We need the barrel of a servo motor, 50,000 a year. Datum: shaft axis, and the rear end face at z = 0; the front face is at 74.2 ±0.05 mm.

- Sealed spigots 3.5 mm long enter both ends: 74.97 mm across at the rear, 73.97 at the front.
- A steel stator, 75.15 +0.05/−0.04 mm across, enters from the rear and lies from z = 14.75 to 58.5. It must not slip at 7.1 N m with everything at 110 °C.
- Four M4 screws at each end, at (23, 35) and its quarter turns, reach up to 8.5 mm in. Four M3 at the rear, at (34.5, 22.5) and its quarter turns, reach 7.5 mm.
- On the +x side sits a cable cap: M2.5 screws at z = 17.8, y = ±14.5, outside its seal; four power cores enter at z = 6.5; M3 earth screw at z = 9, y = −11.2.
- M5 screws with 8.5 mm heads pass at (±31.8, ±31.8).

Stay within 80 mm square.

The outline is the same all along, so I extrude it. That gives the flat for the cap and four corner channels, which clear the M5 heads by 0.3 mm, without milling.

The stator is held by a shrink fit in a 75 mm H6 bore, 0.09 to 0.20 mm tight. At 110 °C aluminium outgrows steel by about 0.08 mm. At least 0.01 mm remains, which holds about 28 N m at 0.15 friction. A step to 74 mm at z = 58.5 stops the stack.

The flats are 79 mm apart, which leaves 2 mm of wall at their middle. The tightest fit stresses it to 0.20/75 × 69 GPa = 184 MPa before local bending, so it has to be 6061-T6.

The M4 and M3 end holes are tapped 10 mm deep. The cap's M2.5 holes stay blind, with about 0.6 mm left to the bore, because water could reach them. The earth hole may break through, as it lies inside the seal. A 14 x 5 mm slot passes the cores.

The part in build123d (millimetres):

```python
"""Housing. Its rear face lies on z = 0. The stator is shrunk in from behind, up to the step in the bore.

A size that ends in _Z is counted from the motor's mounting face, which lies at z = 84.5 here.
"""

import math
from build123d import *

HOUSING_FRONT_Z = -10.3
HOUSING_REAR_Z = -84.5
HOUSING_L = HOUSING_FRONT_Z - HOUSING_REAR_Z
SIDE, LAND = 39.5, 16.5  # axis to a flat side, and half that flat's width
LAND_STEP, LAND_EDGE = 0.3, 0.5  # on the housing each flat stands proud, between two fine steps
RIDGE, CHANNEL = 38.8, 27  # axis to a ridge's crest, and to its flank in the corner channel
RIDGE_R, CHANNEL_R = 4, 5.5
BODY_SCREW = (23, 35)
COVER_SCREW = (34.5, 22.5)
BODY_TAP = 10
BODY_DRILL = 13
PITCH = {2: 0.4, 2.5: 0.45, 3: 0.5, 4: 0.7, 5: 0.8}
REAR_BORE = 75
FRONT_BORE = 74
BORE_LEAD = 0.8
STACK_FRONT_Z = -26
CAP_Z = -69
CAP_SCREW = (2.3, 14.5)
CAP_TAP = 3.2
CAP_DRILL = 3.9
EARTH_AT = (-6.5, 11.2)
EARTH_SCREW_L = 5
WIRE_SLOT_Z, WIRE_SLOT_L, WIRE_SLOT_W = -78, 14, 5


def turned(point, angle):
    c, s = math.cos(math.radians(angle)), math.sin(math.radians(angle))
    return (point[0] * c - point[1] * s, point[0] * s + point[1] * c)


def around(point, count, start=0):
    return [turned(point, start + 360 * k / count) for k in range(count)]


def both_sides(point):
    return [(point[0], point[1]), (point[0], -point[1])]


def lean(height, angle):
    return height * math.tan(math.radians(angle))


BODY_SCREWS = around(BODY_SCREW, 4)
COVER_SCREWS = around(COVER_SCREW, 4)


def four_corners(corner):
    return [(*turned(point, 90 * k), *point[2:]) for k in range(4) for point in corner]


BODY_CORNER = [(RIDGE, CHANNEL, RIDGE_R), (CHANNEL, CHANNEL, CHANNEL_R), (CHANNEL, RIDGE, RIDGE_R)]
HOUSING_OUTLINE = four_corners([(SIDE, LAND), (SIDE - LAND_STEP, LAND + LAND_EDGE), *BODY_CORNER, (LAND + LAND_EDGE, SIDE - LAND_STEP), (LAND, SIDE)])


def figure(points, plane=Plane.XY):
    """A face through the points; a third number rounds that corner."""
    corners = [point[:2] for point in points]
    clockwise = sum(a[0] * b[1] - a[1] * b[0] for a, b in zip(corners, corners[1:] + corners[:1])) < 0
    with BuildSketch(plane) as sketch:
        Polygon(*(corners[::-1] if clockwise else corners), align=None)
        for x, y, *radius in points:
            if radius:
                fillet(sketch.vertices().sort_by_distance((x, y, 0))[0], radius[0])
    return sketch.sketch


def section(points):
    """Half a section through the axis: radius, z."""
    return figure(points, Plane.XZ)


def tapped_hole(size, thread, drilled):
    """A blind tapped hole, from z = 0 down."""
    core = (size - PITCH[size]) / 2
    with BuildPart() as hole:
        revolve(section([(0, 0), (size / 2, 0), (size / 2, -thread), (core, -thread), (core, -drilled), (0, -drilled - lean(core, 20))]), Axis.Z)
    return hole.part


rear, front, step = REAR_BORE / 2, FRONT_BORE / 2, STACK_FRONT_Z - HOUSING_REAR_Z
ease = lean(BORE_LEAD, 20)
with BuildPart() as housing:
    extrude(figure(HOUSING_OUTLINE), HOUSING_L)
    revolve(section([(0, 0), (rear + ease, 0), (rear, BORE_LEAD), (rear, step), (front, step), (front, HOUSING_L - BORE_LEAD), (front + ease, HOUSING_L), (0, HOUSING_L)]),
            Axis.Z, mode=Mode.SUBTRACT)
    with Locations(*[Location((x, y, HOUSING_L)) for x, y in BODY_SCREWS], *[Location((x, y, 0), (180, 0, 0)) for x, y in BODY_SCREWS]):
        add(tapped_hole(4, BODY_TAP, BODY_DRILL), mode=Mode.SUBTRACT)
    with Locations(*[Location((x, y, 0), (180, 0, 0)) for x, y in COVER_SCREWS]):
        add(tapped_hole(3, BODY_TAP, BODY_DRILL), mode=Mode.SUBTRACT)
    with BuildSketch(Plane.YZ.offset(SIDE)):  # the power cores' slot
        with Locations((0, WIRE_SLOT_Z - HOUSING_REAR_Z)):
            SlotOverall(WIRE_SLOT_L, WIRE_SLOT_W)
    extrude(amount=-8, mode=Mode.SUBTRACT)
    with Locations(*[Location((SIDE, y, CAP_Z + x - HOUSING_REAR_Z), (0, 90, 0)) for x, y in both_sides(CAP_SCREW)]):
        add(tapped_hole(2.5, CAP_TAP, CAP_DRILL), mode=Mode.SUBTRACT)
    with Locations(Location((SIDE, -EARTH_AT[1], CAP_Z + EARTH_AT[0] - HOUSING_REAR_Z), (0, 90, 0))):  # the earth screw's thread
        Hole(3 / 2, depth=EARTH_SCREW_L)

result = housing.part
```
